To take off a prosthetic hand, the wearer pinches two opposite latches inward through the glove. Each latch needs a fingertip pad on its end. Radii are from the wrist's axis, depths from the underside of the plate above.

- Latch end: 6 mm wide, from depth 0.1 to 7.1, ending at radius 27.2. It moves 2 mm inward.
- The pad moves in a 15 mm wide window of a rigid, oval cuff, whose outside lies at radius 30.5 there and is curved to 23 mm.
- Behind it stands a fixed drum of radius 23, slotted 6.2 mm wide for the latch. The plate above has a radius of 24.5; a foam ring lies at depth 9.
- Push: up to 33 N, through a 1.5 mm glove.
- Someone grasping the wrist must not release the hand.
- Sweat may get in.
- 400 a year.

A small pad with a pocket and a curved face, at 400 a year, is printed in PA12 powder without a tool.

Its face lies at radius 28.5, 2 mm below the cuff, so a palm laid round the wrist rests on the cuff while a fingertip can still push the glove in. The pad is 14 mm wide and 8.4 high, which leaves 0.5 mm on either side in the window. The face is curved to 23 mm, and the corners are rounded by 2 mm.

A pocket 6.2 mm wide, open at the top, slips over the latch's end with 0.1 mm for glue. 1.3 mm of nylon remains in front of the steel. The push goes straight into the latch, 33 N / 42 mm² = 0.8 MPa, so the glue only keeps the pad in place.

At 3.5 mm thick, the pad's back just clears the drum when fully pressed. Its top passes 0.2 mm under the plate.

CAD program (CadQuery, mm):

```python
"""Release button. The middle of its face is the origin, and looks to +x; +z looks to the plate above.

The sizes named _Z are heights over a plane 11 mm below that plate's underside; LATCH_STEP_Z is the underside of the latch's end.
"""

import cadquery as cq

GLUE_GAP = 0.1
LATCH_THICK = 6
LATCH_PLAY = 0.1
LATCH_END = 27.2
LATCH_PIN_Z = 2.8
LATCH_PIN_D = 2
RELEASE_R, RELEASE_Z, RELEASE_THICK, RELEASE_WIDE, RELEASE_HIGH, RELEASE_CURVE = 28.5, 6.6, 3.5, 14, 8.4, 23
LATCH_STEP_Z = LATCH_PIN_Z + LATCH_PIN_D / 2 + LATCH_PLAY

curve = (
    cq.Workplane("XY", origin=(-RELEASE_CURVE, 0, 0))
    .circle(RELEASE_CURVE)
    .extrude(RELEASE_HIGH / 2, both=True)
)
latch_slot = (
    cq.Workplane("XY", origin=(LATCH_END - RELEASE_R - RELEASE_THICK, 0, LATCH_STEP_Z - GLUE_GAP - RELEASE_Z))
    .box(RELEASE_THICK, LATCH_THICK + 2 * GLUE_GAP, RELEASE_HIGH, centered=(False, True, False))
)

button = (
    cq.Workplane("XY", origin=(-RELEASE_THICK, 0, 0))
    .box(RELEASE_THICK, RELEASE_WIDE, RELEASE_HIGH, centered=(False, True, True))
    .edges("|X")
    .fillet(2)
    .intersect(curve)
    .cut(latch_slot)
)

result = button
```
